Under the front edge of a vacuum tank, two pipe tees are screwed together on a short G3/8 nipple, and this part is gripped between their 25 mm faces to hold them and the hoses on them. The nipple's axis runs parallel to the tank's front, 15 mm ahead of that wall and 20 mm below the floor; the tank's lower corner is bent, so the floor is flat only from 8.4 mm behind the front wall. A snagged hose may pull with 100 N in any direction, at up to 145 mm behind the nipple's axis or 82 mm to either side of the part, and 60 parts are needed a year.

Since the tees clamp whatever lies between them, a flat plate with one hole needs no other fastener. The 17 mm hole passes the G3/8 thread, which is 16.7 mm across. The plate around it is 28 mm high, so it backs the full 25 mm faces.

From there the plate runs back and up to the floor. Its welded edge starts 26 mm behind the hole, past the tank's bend, and is 49 mm long.

The worst pull is square to the plate, on the rearmost hose. The weakest section is where the tees' faces end, 12.5 mm behind the axis. The lever there is 145 − 12.5 = 132.5 mm, and the plate is 28 mm deep and 4.76 mm thick: 100 N × 132.5 mm over 106 mm³ is 125 MPa. The lower edge slopes up towards the rear, where the bending has already gone into the weld. The part is laser-cut from S235 and painted after welding.

The model, in CadQuery:

```python
"""Manifold tab, drawn lying flat: the origin is on the nipple's axis, x points to the rear and y up."""

import cadquery as cq

T5 = 4.76
TANK_Z = 173
MANIFOLD_Z = 153

top = TANK_Z - MANIFOLD_Z
p = (
    cq.Workplane("XY")
    .polyline([(-14, -14), (25, -14), (75, top), (26, top), (18, 14), (-14, 14)])
    .close()
    .extrude(T5)
)
p = p.edges("|Z").edges(cq.selectors.NearestToPointSelector((25, -14, T5 / 2))).fillet(20)
p = p.edges("|Z").edges("<X").fillet(12)
p = p.faces(">Z").workplane(origin=(0, 0, 0)).hole(17)

result = p
```
